A flatbed laser cutter's gantry runs on two rails, one along each side of the bed. We need the member that carries one rail. Distances run rearward from its front end stop, the back of the front skin.

- Carries a flat rail pad, 40 wide, from 14.5 to 2,822.5 mm, along its top.
- Stands on three posts, 80 x 80, centred at 120, 1,433.5 and 2,827 mm.
- Bears a cross member 80 wide on top, from 2,868.5 to 2,948.5 mm, loaded with 400 N.
- The table frame joins its inner side, 40 mm from the rail's centre line. A cable tray begins 105 mm outboard of that line.
- Loads: 1,500 N dead weight spread along it, and a rolling 120 N that may bend it by 0.1 mm at most.
- The rail is shimmed level once the frame is complete.
- Dry workshop; 400 a year.

The rolling load matters most, because dead sag is shimmed out. Between posts the span is 1,393.5 mm.

I take square S235 tube, 80 x 80 x 3. It has I = 0.88 million mm⁴, so 120 N at mid-span bends it by 120 x 1,393.5³ / (48 x 210,000 x 880,000) = 0.04 mm, even with free ends. The 80 mm width puts its inner face exactly 40 mm from the rail line, against the table frame, and matches the posts for welding all round. It leaves flat steel on both sides of the pad for the pad's welds.

The tube is sawn square to 2,948.5 mm, so one length runs on under the rear cross member without a joint. It has no holes of its own: the rail's threads go in the pad, drilled after welding so that heat can't shift them. It is powder coated with the frame.

CAD program (CadQuery, mm):

```python
"""Bed beam. It runs rearward along x from the back of the front skin, at x = 1.5, so each x is 1.5 more than the brief's distance."""

import cadquery as cq

SKIN = 1.5  # thickness of the front skin; the tube starts at its back
WALL_Y = 2870  # front face of the rear cross member, along x
BEAM, BEAM_WALL = 80, 3  # frame tube

w = BEAM
h = BEAM
wall = BEAM_WALL
start = SKIN
end = WALL_Y + BEAM

bore = (
    cq.Workplane("YZ", origin=(start, 0, 0))
    .rect(w - 2 * wall, h - 2 * wall)
    .extrude(end - start)
    .edges("|X")
    .fillet(wall)
)

piece = (
    cq.Workplane("YZ", origin=(start, 0, 0))
    .rect(w, h)
    .extrude(end - start)
    .edges("|X")
    .fillet(2 * wall)
    .cut(bore)
)

result = piece
```
